- A voltage detector touches this part to learn whether a 15 kV cable is live. It needs at least 1 pF of coupling to the conductor.
- Datum: the exposed outer face, depths measured inward.
- Live part: a 29 mm cylinder lying across the axis, nearest surface at depth 27.5 mm. Keep 8 mm of solid insulation in front of it.
- Earthed neck round the electrode: 28 mm bore, from the outer face to where it opens into a 48 mm cross bore, 18 to 22.5 mm deep.
- A rubber pip, 7 mm across, presses on the outer face when the detector is not in use.
- Insulating rubber is injected all round it. The mould can hold it only from the outer face, and no air may be trapped.
- Wet, outdoors. 40,000 a year.

Coupling wants a broad plate close to the live cylinder, and insulation wants distance. At 19.5 mm long the electrode leaves exactly 8 mm. A 23 mm plate would give 0.00885 × 3 × 415/8 = 1.4 pF if the live surface were flat. It curves away, so the estimate is 1.1 pF, to be tested. The plate clears the earthed neck by 2.5 mm per side.

It is turned from 6061 aluminium, a spool shape that suits bar work. The plate is 6 mm thick with 2.5 mm radii on both rims, since sharp metal would raise the field.

A 10 mm stem joins it to a 16 mm button, 3 mm thick, which gives pip and detector a broad target. The groove between them is 10.5 mm wide, so rubber fills it without trapping air and locks the spool in. Locking is not bonding: rubber lets go of bare aluminium as it cools and shrinks, and would leave air at the plate. All but the outer face and the blind hole is therefore coated with conductive bonding primer before moulding. A 3 mm blind hole, 9 mm deep, takes the mould's holding pin.

CAD program (OpenSCAD, mm):

```openscad
// Test electrode.

$fn = 96;

ELECTRODE_L = 19.5;
STEM_D = 10;
BUTTON_D = 16;
BUTTON_T = 3;
PLATE_D = 23;  // the electrode's buried flange couples an estimated 1.1 pF to the live cylinder
PLATE_T = 6;
PLATE_R = 2.5;
LOCATOR_D = 3;  // a pin of the insulation's mould holds the electrode by this blind hole
LOCATOR_DEPTH = 9;
DRILL_ANGLE = 118;
eps = 0.01;

function drill_point(d) = d / 2 / tan(DRILL_ANGLE / 2);

// Half section of the flange, its rim rounded on both sides.
module plate_section() {
    hull() {
        square([PLATE_D / 2 - PLATE_R, PLATE_T]);
        for (y = [PLATE_R, PLATE_T - PLATE_R])
            translate([PLATE_D / 2 - PLATE_R, y])
                circle(r = PLATE_R);
    }
}

module electrode_spool() {
    rotate_extrude() {
        translate([0, -BUTTON_T])
            square([BUTTON_D / 2, BUTTON_T]);
        translate([0, -ELECTRODE_L])
            square([STEM_D / 2, ELECTRODE_L]);
        translate([0, -ELECTRODE_L])
            plate_section();
    }
}

module locator_hole() {
    rotate_extrude()
        polygon([
            [0, eps],
            [0, -LOCATOR_DEPTH - drill_point(LOCATOR_D)],
            [LOCATOR_D / 2, -LOCATOR_DEPTH],
            [LOCATOR_D / 2, eps]
        ]);
}

// The electrode's axis lies along x, its button's face at x = 0.
rotate([0, 90, 0])
    difference() {
        electrode_spool();
        locator_hole();
    }
```
